- Job: the removable weather cover over the hub of a crop-spraying drone. It keeps rain and pesticide off the electronics.
- Datum: hub centre, z = 0 in the arm plane, nose at -y.
- Below it: a shell whose lip carries a soft gasket from z = 31 to 37. The gasket's free outside lies 1 mm inside the sixteen-sided line through (±187, ±30), (±154, ±71), (±143, ±133) and (±50, ±187). It seals when squeezed by about 1 mm.
- Held to: a metal plate with its top at z = 26.5 and M3 threads at (±46, ±161) and (±138, ±80).
- Must clear: electronics up to z = 62 within x = ±98, y = ±36, and leads up to z = 70. Outside, below z = 31: the shell's wall, 3.3 mm inside the sixteen-sided line at z = 31 and 4.8 mm at z = 2, and the collars of six arms, 51 mm across, centred on z = 0 at every 60 degrees from +x.
- Loads: rotor wash, handling, vibration.
- Environment: strong sun, rain, farm chemicals.
- 3,000 a year.

The cover lives in sun and spray, so it is ASA, which keeps its toughness outdoors. Its fixings lie deep inside, on a plate below the rim. A thermoformed hood would need eight separate posts; injection moulding makes them in one piece with the skin.

The posts are 9 mm across at the plate and open upward as 6 mm wells. A screw head bears on a 2.5 mm floor just above the plate, so tightening does not bend the roof. There is room for a sealing washer under the head.

The skirt is 2 mm thick, and the roof 1.9 to 2.3 mm, most in the middle. The skirt follows the given outline with 2 degrees of draft, and its inside squeezes the gasket by 1.0 to 1.2 mm. The roof is domed to z = 97 in the middle and falls toward all edges, so water runs off, except what stands in the wells above the washers. Its edge has a 5 mm radius. At the nose the rim dips to z = 2.

CAD program (FreeCAD, mm):

```python
"""Canopy."""

import math
import FreeCAD as App
import Part
from FreeCAD import Vector

HUB_QUARTER = [(187, 30), (154, 71), (143, 133), (50, 187)]  # outline of the canopy's rim
HUB_R = HUB_QUARTER[0][0]
RIM_Z, NOSE_Z, NOSE_HALF, NOSE_SLOPE_X = 31, 2, 55, 80
CANOPY_WALL, SKIRT_DRAFT, CANOPY_EDGE_R = 2, 2, 5
CROWN_STEP = 15  # the crown, in arcs from nose to tail: height in the middle and at the nose
CROWN = [(97, 50), (97, 50), (96.5, 50), (95.5, 49), (94, 48), (92.5, 47), (90, 46), (86, 44), (76, 44), (68, 44), (63, 44), (59, 44), (56, 44), (53, 44)]
CROWN_TAIL_DROP = 5
CANOPY_SCREWS = [(sx * x, sy * y) for x, y in ((46, 161), (138, 80)) for sx in (1, -1) for sy in (1, -1)]
WELL_D, WELL_FLOOR = 6, 2.5
M3_CLEAR = 3.4
PLATE_T = 2
CLAMP_H = 24.5
PLATE_Z = CLAMP_H + PLATE_T  # top of the plate on which the posts stand


def slope(angle):
    return math.tan(math.radians(angle))


def post(d, height, draft, base):
    """A round boss or hole that narrows with height; a negative draft widens it."""
    return Part.makeCone(d / 2, d / 2 - height * slope(draft), height, base)


def hub_outline(inset, z, corner):
    half = HUB_QUARTER + [(-x, y) for x, y in reversed(HUB_QUARTER)]
    points = [Vector(x, y, z) for x, y in half + [(-x, -y) for x, y in half]]
    arcs = []
    for i, p in enumerate(points):
        before = (p - points[i - 1]).normalize()
        after = (points[(i + 1) % len(points)] - p).normalize()
        # move the corner inwards along both of its sides' normals
        normals = Vector(-before.y - after.y, before.x + after.x, 0)
        p = p + normals * (inset / (1 + before.dot(after)))
        # round the corner
        turn = before.getAngle(after) / 2
        t = corner * math.tan(turn)
        middle = p + (after - before).normalize() * (corner / math.cos(turn) - corner)
        arcs.append((p - before * t, middle, p + after * t))
    edges = []
    for i, arc in enumerate(arcs):
        edges.append(Part.Arc(*arc).toShape())
        edges.append(Part.LineSegment(arc[2], arcs[(i + 1) % len(arcs)][0]).toShape())
    return Part.Wire(edges)


def hub_prism(*levels, corner):
    """A solid through the hub's outline at (z, inset) levels."""
    return Part.makeLoft([hub_outline(inset, z, corner) for z, inset in levels], True, True)


def crown(drop):
    """All that lies under the canopy's top, lowered by drop."""
    sections = []
    for k in range(1 - len(CROWN), len(CROWN)):
        middle, nose = CROWN[abs(k)]
        x = k * CROWN_STEP
        front = Vector(x, -HUB_R - 6, nose - 3 - drop)
        back = Vector(x, HUB_R + 6, nose - 3 - CROWN_TAIL_DROP - drop)
        arc = Part.Arc(front, Vector(x, 0, middle - drop), back).toShape()
        lines = Part.makePolygon([back, Vector(x, back.y, -20), Vector(x, front.y, -20), front])
        sections.append(Part.Wire([arc] + lines.Edges))
    return Part.makeLoft(sections, True, False, False, 8)


def canopy_body(wall=0):
    """The canopy as a solid down past its rim; with wall, the room in it."""
    lean = lambda z: wall + (z - RIM_Z) * slope(SKIRT_DRAFT)
    body = hub_prism(*[(z, lean(z)) for z in (-5 - wall, 110)], corner=7 - wall)
    body = body.common(crown(1.15 * wall))
    top = max(body.Faces, key=lambda f: f.CenterOfMass.z)
    return body.makeFillet(CANOPY_EDGE_R - wall, top.Edges)


def under_rim():
    """All that lies below the canopy's rim, which dips at the nose."""
    below = Part.makeBox(500, 500, 100, Vector(-250, -250, RIM_Z - 100))
    outline = [(-NOSE_HALF, NOSE_Z), (NOSE_HALF, NOSE_Z), (NOSE_SLOPE_X, RIM_Z), (-NOSE_SLOPE_X, RIM_Z)]
    nose = Part.makePolygon([Vector(x, -150, z) for x, z in outline + outline[:1]])
    return below.cut(Part.Face(nose).extrude(Vector(0, -100, 0)))


def canopy_bosses():
    return [post(WELL_D + 3, 50, -0.6, Vector(x, y, PLATE_Z)) for x, y in CANOPY_SCREWS]


def canopy_wells():
    wells = []
    for x, y in CANOPY_SCREWS:
        wells.append(post(M3_CLEAR, WELL_FLOOR, -2, Vector(x, y, PLATE_Z)))
        wells.append(post(WELL_D, 60, -0.5, Vector(x, y, PLATE_Z + WELL_FLOOR)))
    return wells


canopy = canopy_body()
canopy = canopy.cut(under_rim())
canopy = canopy.cut(canopy_body(CANOPY_WALL))
under_crown = crown(CANOPY_WALL / 2)
canopy = canopy.fuse([boss.common(under_crown) for boss in canopy_bosses()])
canopy = canopy.cut(canopy_wells())

result = canopy
Part.show(result)
```
